Each arm of a drone ends in a position lamp that needs a clear, weatherproof cover. The arm is a 40 mm tube; measure from its end, outward positive. The lamp is 38 mm across and stands 4 mm out of the tube. Above the tube a flat surface lies 22 mm from its axis and reaches out to the tube's end. A clamp grips the tube up to −13 mm, and a drain hole underneath, between −12 and −9 mm, must stay open. The cover is bonded on and carries no load beyond wind, spray and an occasional knock. It stands in full sun, and 480 are needed each year.

Polycarbonate is clear and takes knocks. It must be a UV-stabilised grade, as plain polycarbonate yellows and turns brittle in full sun. At 480 a year a small two-part injection mould is reasonable if nothing needs a side action, so the lens is a plain cup that draws off along its axis with 1.1° of draft outside and 1.2° inside.

The flat above the tube settles the wall. A bonding gap of 0.3 mm at the rim puts the inside at 20.3 mm radius, and a 1.6 mm wall brings the outside to 21.9 mm, just under the 22 mm limit. There is no room for a thicker wall.

The cup is 20 mm long. It overlaps the tube by 8 mm for the bond, which leaves 1 mm to the edge of the drain hole, and its inner face stands 6.4 mm clear of the lamp. The end is rounded. A 2 mm thick tab hangs from the rim to 34 mm below the axis and takes the gate at its tip, so the gate mark stays off the lit face.

CAD program (CadQuery, mm):

```python
"""Lamp lens. Z points outward from its rim, which lies at -8 mm from the tube's end; Y points up."""

import math
import cadquery as cq

TUBE_D = 40
LENS_L = 20
LENS_WALL = 1.6
LENS_TAB = 34


def tan(degrees):
    return math.tan(math.radians(degrees))


def lens_body(inset):
    """The lamp lens as a solid; drawn in by the wall it is the mould's core."""
    r = TUBE_D / 2 + 0.3 + LENS_WALL - inset
    return (
        cq.Workplane("XZ")
        .polyline([(0, 0), (r, 0), (r - LENS_L * tan(1), LENS_L - 2 - inset), (9, LENS_L - inset), (0, LENS_L - inset)])
        .close()
        .revolve(360, (0, 0, 0), (0, 1, 0))
        .edges("%CIRCLE")
        .sort(lambda e: e.Center().z)[1]
        .fillet(5 - inset)
    )


tab = (
    cq.Workplane("XY")
    .polyline([(9, -LENS_TAB), (14, -10), (-14, -10), (-9, -LENS_TAB)])
    .close()
    .extrude(2)
    .edges("|Z and <Y")
    .fillet(4)
)

lens = lens_body(0).union(tab).cut(lens_body(LENS_WALL))

result = lens
```
